At each end of two belt-driven rails, a block must carry the belt's pulley and stop the carriage. Sizes are from the rail's end face, its middle and its base.
- Rail: 80 x 40 mm, with M5 threads at ±30.5 mm, height 15.5. Its two 8 mm guide shafts stand out 5 mm at ±31 mm, height 33.5.
- Pulley: 22.3 mm over its flanges, 20.2 mm long, on an 8 mm shaft 30 mm out, height 20. Belt 9 mm wide.
- Bearings: two flanged 608, 22 x 7, flange 25 x 1.5, with outer faces at ±23.5 mm.
- A motor plate or bracket, on either side, takes four M4 on a 34 mm square round the shaft.
- At one rail's motor end, plate and bracket sit on opposite sides, and the block stands on a saddle whose top is 3 mm below the rail's base.
- Two rubber bumpers with M4 studs at ±9 mm, height 47, face the carriage.
- The belt loads the shaft with up to 360 N. At the motor end, the motor's own belt adds to that outside the block.
- The pulley's set screw must be reachable from above.
- A sheet lid, 52 x 44 mm, covers the pulley. Two M3 screws hold it on the block's top, at ±21 mm, 30 mm out.
- 48 a year, one design for all four places.

One design for four places means a symmetrical block, with bearing seats and M4 threads on both sides, so that the motor can go left or right. It is milled in 6061, 80 mm wide, 56 mm long and 58 mm high.

A pocket of 30 x 34 mm, open at the top, lets the pulley in and a key reach its set screw. A slot 13 mm wide and 27 mm high passes both belt runs to the rail.

Each bearing takes half of the rail belt's load, 180 N. Its flange bears on a shoulder 22 mm from the middle, so it can't slip inwards.

The guide shafts' ends enter two 8.2 mm holes and place the block on the rail. The M5 screws sit in deep counterbores that leave 8 mm of metal under their heads. The belt pulls the block onto the rail, so the screws work hardest when the carriage hits the bumpers.

The part in build123d (millimetres):

```python
"""End block. Carries a pulley between two flanged bearings; the guide shafts' ends locate it on the rail."""

from build123d import *

PITCH = {3: 0.5, 4: 0.7, 5: 0.8, 6: 1, 8: 1.25, 10: 1.5}
TAP_DRILL = {3: 2.5, 4: 3.3, 5: 4.2, 6: 5, 8: 6.8, 10: 8.5}
CLEARANCE = {3: 3.4, 4: 4.5, 5: 5.5, 6: 6.6, 8: 9}
COUNTERBORE = {4: 8, 5: 9.5, 6: 11}
THREAD_DEPTH = {3: 7, 4: 10, 5: 12, 6: 14}  # of blind holes; machine screws on the two axes go in with medium thread locker
LEAD_IN = 0.5
RAIL_W = 80
PORT_X = 30.5
PORT_Z = 15.5
GUIDE_X = 31
GUIDE_Z = 33.5
GUIDE_PROUD = 5
SHAFT_Y, SHAFT_Z = -30, 20
BLOCK_L, BLOCK_LOW, BLOCK_TOP = 56, -3, 55
POCKET_W, POCKET_Y0, POCKET_Y1, POCKET_FLOOR, POCKET_R = 30, -46, -12, 6, 7
WINDOW_W, WINDOW_H = 13, 27
BEARING_D = 22
BEARING_FLANGE_T = 1.5
BEARING_OUT, BEARING_RELIEF = 23.5, 26
BLOCK_SQUARE, BLOCK_GRIP, PILOT_D = 34, 8, 8.2
BUMPER_X = 9
STOP_Z = 47
LID_SCREW_X = 21
UP, DOWN = (Align.CENTER, Align.CENTER, Align.MIN), (Align.CENTER, Align.CENTER, Align.MAX)
X, Y, Z = Vector(1, 0, 0), Vector(0, 1, 0), Vector(0, 0, 1)


def at(point, axis=Z, x_dir=None):
    """The place whose z runs along axis."""
    return Location(Plane(origin=point, x_dir=x_dir, z_dir=axis))


def square(side, z=0.0):
    return [(x * side / 2, y * side / 2, z) for x in (-1, 1) for y in (-1, 1)]


def lift(points, z):
    return [(x, y, z) for x, y in points]


def holes(mouths, out, d, depth, lead_in=0.0):
    """Holes in the part being built, from mouths on a face that looks along out."""
    with Locations(*[at(p, out) for p in mouths]):
        Cylinder(d / 2, depth, align=DOWN, mode=Mode.SUBTRACT)
        if lead_in:
            Cone(d / 2, d / 2 + lead_in, lead_in, align=DOWN, mode=Mode.SUBTRACT)


def tapped(mouths, out, m, depth=None):
    """Blind tapped holes, drilled three pitches deeper than their thread."""
    depth = depth or THREAD_DEPTH[m]
    holes(mouths, out, TAP_DRILL[m], depth + 3 * PITCH[m])
    holes(mouths, out, m, depth)


def ports(y):
    return [(s * PORT_X, y, PORT_Z) for s in (-1, 1)]


def block_square(side):
    return [(side * RAIL_W / 2, SHAFT_Y + y, SHAFT_Z + z) for y, z, _ in square(BLOCK_SQUARE)]


BUMPER_HOLES = [(s * BUMPER_X, 0, STOP_Z) for s in (-1, 1)]
BLOCK_PILOTS = [(s * GUIDE_X, 0, GUIDE_Z) for s in (-1, 1)]
LID_SCREWS = [(s * LID_SCREW_X, SHAFT_Y) for s in (-1, 1)]
BEARING_SHOULDER = BEARING_OUT - BEARING_FLANGE_T

with BuildPart() as block:
    with Locations((0, -BLOCK_L / 2, BLOCK_LOW)):
        Box(RAIL_W, BLOCK_L, BLOCK_TOP - BLOCK_LOW, align=UP)
    with BuildSketch(Plane.XY.offset(POCKET_FLOOR)):
        with Locations((0, (POCKET_Y0 + POCKET_Y1) / 2)):
            RectangleRounded(POCKET_W, POCKET_Y1 - POCKET_Y0, POCKET_R)
    extrude(amount=BLOCK_TOP, mode=Mode.SUBTRACT)
    with BuildSketch(Plane.XZ):
        with Locations((0, SHAFT_Z)):
            SlotOverall(WINDOW_H, WINDOW_W, rotation=90)
    extrude(amount=1 - POCKET_Y1, mode=Mode.SUBTRACT)
    for side in (-1, 1):
        holes([(side * RAIL_W / 2, SHAFT_Y, SHAFT_Z)], X * side, BEARING_RELIEF, RAIL_W / 2 - BEARING_SHOULDER, LEAD_IN)
        holes([(side * BEARING_SHOULDER, SHAFT_Y, SHAFT_Z)], X * side, BEARING_D, BEARING_SHOULDER)
        tapped(block_square(side), X * side, 4)
    holes(ports(-BLOCK_L), -Y, COUNTERBORE[5], BLOCK_L - BLOCK_GRIP)
    holes(ports(0), Y, CLEARANCE[5], BLOCK_GRIP)
    holes(BLOCK_PILOTS, Y, PILOT_D, GUIDE_PROUD + 0.5, LEAD_IN)
    holes(BUMPER_HOLES, Y, 4, POCKET_R - POCKET_Y1)
    tapped(lift(LID_SCREWS, BLOCK_TOP), Z, 3)

result = block.part
```
